The strip that carries a door's lock keeps is screwed to the jamb at eight points, and the fitter must be able to set it anywhere from 0 to 4 mm off the jamb in simple steps. Design the spacer for these points. Measured from the indoor edge of the strip's back, the strip is 50 mm wide; an open track in the jamb runs behind it from 24.5 to 47.5 mm, and an M5 screw passes at 12 mm. Along that indoor edge, a wall of the jamb stands 15 mm high. The spacer must support the strip on both sides of the track, stay in place if the screw is slackened, and not rot or corrode in a damp joint. With eight to a door, 16,000 are needed a year.

None, one or two spacers at each screw cover the range if each is 2 mm thick: 0, 2 or 4 mm. That makes a single stock item enough.

It is sawn from extruded PVC strip, which doesn't corrode against aluminium and needs no finish. The strip is 49.8 mm wide, so it bridges the 23 mm track and rests on the jamb at both sides, while staying within the strip's width. Without that reach, the strip's outdoor edge would have nothing under it, and a push on the keeps could tip it toward the jamb.

Each piece is 40 mm long. A 5.5 mm hole, 11.8 mm from the indoor edge, lets the M5 screw through and keeps the spacer from dropping out when the screw is slackened. The jamb's wall, 0.2 mm from the spacer's indoor edge, keeps it from swinging round the screw. The hole is drilled in a jig; there is nothing else to machine.

CAD program (FreeCAD, mm):

```python
"""Jamb packer. y runs outdoors from the frame's indoor face; the indoor edge of the strip's back is at y = 21."""

import FreeCAD as App
import Part
from FreeCAD import Vector

FRAME_D = 89
LEAF_T = 64
LEAF_Y = FRAME_D - LEAF_T
TRACK_TOP = 42
UPSTAND = 21
TRACK_Y = LEAF_Y + LEAF_T / 2
FIXING_Y = 33
JAMB_PACKER_T = 2
JAMB_PACKER_L = 40
KEEP_OUT = 14

y0 = UPSTAND + 0.2
y1 = TRACK_Y + KEEP_OUT

packer = Part.makeBox(
    JAMB_PACKER_T, y1 - y0, JAMB_PACKER_L, Vector(TRACK_TOP, y0, -JAMB_PACKER_L / 2)
)
hole = Part.makeCylinder(
    5.5 / 2, JAMB_PACKER_T + 2, Vector(TRACK_TOP - 1, FIXING_Y, 0), Vector(1, 0, 0)
)

result = packer.cut(hole)
Part.show(result)
```
